Two folding blades are held between a lower and an upper bar on top of a drone motor. Design the lower one, with whatever spaces the bars apart and stops the folded blades. Datum: rotor axis at the motor's top face; x along the bar, z up.

- Motor: flat face 44 mm across, falling 4 mm by radius 35; M4 threads at x = ±15.5; a centring head 16 mm across and 3 mm high.
- Pivots at x = ±42: shoulder screws ISO 7379, 6 × 20 mm, M5, put in from above, each with a lock nut on a 10 mm washer.
- Upper bar: 5.5 mm thick at the pivots.
- Blade roots: radius 18 mm round the pivot, running on outwards with straight sides 36 mm apart, 10 mm thick; with bush, washers and play each needs 11.6 mm of height.
- Round each pivot screw, inside the blade's bush: a steel sleeve 8 mm across and 11.6 mm long, on which the nut clamps both bars.
- Each blade pulls 3,100 N outwards at 4,350 rpm and must fold by 90° either way.

600 a year; outdoors.

3,100 N on a 6 mm pivot asks for a strong light alloy, so the bar is milled from 7075. Bare, this alloy pits outdoors, and cracks start from the pits, so the bar is anodised all over and sealed, with its bores to size after coating. The coat is thin, 10 to 15 µm, since a thick, hard one would itself start cracks.

The standard screw sets the thickness. Its 20 mm shoulder passes 5.5 mm of upper bar and 11.6 mm of blade space, which leaves 2.9 mm in this bar. Half the pull on that is 1,550 / (6 × 2.9) = 89 MPa. The bar is 9.5 mm thick, with 14 mm recesses 6.1 mm deep for washer and nut. The shoulder ends 0.5 mm short of the nut's seat, so the nut clamps both bars on the sleeve and not the shoulder, and the blade keeps its play. The screw's tip hangs below the bar, where the motor's top falls away.

Two blocks, 11.6 mm high, stand on the bar round the M4 screws and carry the upper bar. They begin 18.5 mm from each pivot, so a blade turns about 93° before it stops on them. The bar is 18 mm wide, 26 mm at the middle round the centring hole.

The model, in CadQuery; the steel sleeves are pieces of their own:

```python
"""Clamp base, of 7075, anodised and sealed; its bores are to size after coating."""

import cadquery as cq

CLEAR = {3: 3.4, 4: 4.5, 5: 5.5, 6: 6.6}  # ISO 273 medium clearance holes
LEAD_IN = 0.5  # at the mouths of bores
SHAFT_HEAD = (16, 3)
PIVOT_R, PIVOT_D = 42, 6
BAR_W, BAR_WAIST, BASE_BAR_T, TOP_BAR_T, PROP_SCREWS = 18, 26, 9.5, 4, 31
BLOCK_GAP = 18
PIVOT_BOSS = (14, 1.5)
ROOT_R = 18
ROOT_PLAY = 0.5
BLADE_BUSH = (14, 10.4)
PIVOT_L = 20
PIVOT_NUT_SEAT = 14
PIVOT_DRAW = 0.5  # the shoulder, up to 0.25 over length, ends this short of the nut's seat
WASHER_T = 0.5
END_PLAY = 0.2


def bar(height):
    return (
        cq.Workplane("XY")
        .slot2D(2 * PIVOT_R + BAR_W, BAR_W)
        .extrude(height)
        .union(cq.Workplane("XY").circle(BAR_WAIST / 2).extrude(height))
        .edges("|Z")
        .filter(lambda e: abs(e.Center().x) < BAR_WAIST / 2)
        .fillet(BAR_WAIST / 4)
    )


BLOCK_H = BLADE_BUSH[1] + 2 * WASHER_T + END_PLAY
PIVOT_END_Z = BASE_BAR_T + BLOCK_H + TOP_BAR_T + PIVOT_BOSS[1] - PIVOT_L  # where the pivot's shoulder ends, over the clamp's underside
PIVOT_NUT_Z = PIVOT_END_Z - PIVOT_DRAW
BLOCK_END = ROOT_R + ROOT_PLAY  # from a pivot to the block that stops the folded blade

base = (
    bar(BASE_BAR_T + BLOCK_H)
    .faces(">Z")
    .workplane(origin=(0, 0, 0))
    .pushPoints([(PIVOT_R, 0), (-PIVOT_R, 0)])
    .rect(2 * BLOCK_END, BAR_WAIST)
    .cutBlind(-BLOCK_H)
    .faces(">Z")
    .workplane(origin=(0, 0, 0))
    .rect(BLOCK_GAP, 2 * BAR_WAIST)
    .cutBlind(-BLOCK_H)
)

base = (
    base.faces("<Z")
    .workplane(origin=(0, 0, 0))
    .pushPoints([(PIVOT_R, 0), (-PIVOT_R, 0)])
    .cboreHole(PIVOT_D, PIVOT_NUT_SEAT, PIVOT_NUT_Z)
    .faces("<Z")
    .workplane(origin=(0, 0, 0))
    .pushPoints([(PROP_SCREWS / 2, 0), (-PROP_SCREWS / 2, 0)])
    .hole(CLEAR[4])
    .faces("<Z")
    .workplane(origin=(0, 0, 0))
    .cskHole(SHAFT_HEAD[0], SHAFT_HEAD[0] + 2 * LEAD_IN, 90)  # centres on the shaft's head
)

result = base
```
